A survey drone's top hatch is held at each end by a sprung slide latch. This part is the sliding bolt. Datum: the seam between latch housing and hatch is y = 0, y points toward the hatch, z is up.

- Slides in a housing slot 12.6 mm wide, z -4.4 to 0.4, from y = -21.2 to the mouth at y = -0.5.
- A 4 mm spring, 11.5 mm long when latched, starts at y = -28.5 and pushes on the bolt's tail.
- A thumb grip's neck, 6 x 4 mm (4 along y), joins it from above at y = -9.
- The hatch's pocket, 12.6 mm wide with the same heights, runs from y = 0.5 to 7.
- Pulled back 4.2 mm, the bolt must be inside the housing.
- The hatch shuts straight down; its ramp, 25 degrees from vertical, must push the bolt back.
- Holds 9 N of lift on the hatch. Dusty air.
- 800 a year.

The bolt must hold against lift yet give way when the hatch comes down, so its two faces differ. The underside is flat to the tip and catches the hatch. The upper edge of the tip is bevelled at 25 degrees from vertical over 3.4 mm of height, so it meets the hatch's ramp face to face instead of on a sharp edge.

The tip stands at y = 3.5, which puts 3 mm of bolt inside the hatch's pocket. Pulled back 4.2 mm it lies at -0.7, 0.2 mm inside the housing. The tail at y = -17 leaves the spring its 11.5 mm and meets the slot's end after exactly 4.2 mm.

A section of 12 x 4.2 mm leaves 0.3 mm all round in the slot, room for some dust. A through slot of 6.2 x 4.2 mm takes the grip's neck with 0.1 mm a side for glue. At 9 N the stress is negligible, so I print it in PA12, which slides well and needs no tool for 800 pieces.

CAD program (FreeCAD, mm):

```python
"""Latch bolt."""

import math
import FreeCAD as App
import Part
from FreeCAD import Vector

GLUE = 0.1
BOLT_W = 12
BOLT_Y = (-17, 3.5)
BOLT_Z = (-4.1, 0.1)
GRIP_Y = -9
RAMP = 25


def block(xs, ys, zs):
    """A box between two values on each axis."""
    size = [abs(b - a) for a, b in (xs, ys, zs)]
    return Part.makeBox(*size, Vector(min(xs), min(ys), min(zs)))


def about(middle, size):
    return middle - size / 2, middle + size / 2


RAMP_SLOPE = math.tan(math.radians(RAMP))

(tail, tip), (low, high), rise = BOLT_Y, BOLT_Z, 3.4
side = [(tail, low), (tip, low), (tip, high - rise), (tip - rise * RAMP_SLOPE, high), (tail, high)]
points = [Vector(-BOLT_W / 2, y, z) for y, z in side]
profile = Part.Face(Part.makePolygon(points + points[:1]))
bolt = profile.extrude(Vector(BOLT_W, 0, 0))
bolt = bolt.cut(block(about(0, 6 + 2 * GLUE), about(GRIP_Y, 4 + 2 * GLUE), BOLT_Z))

result = bolt
Part.show(result)
```
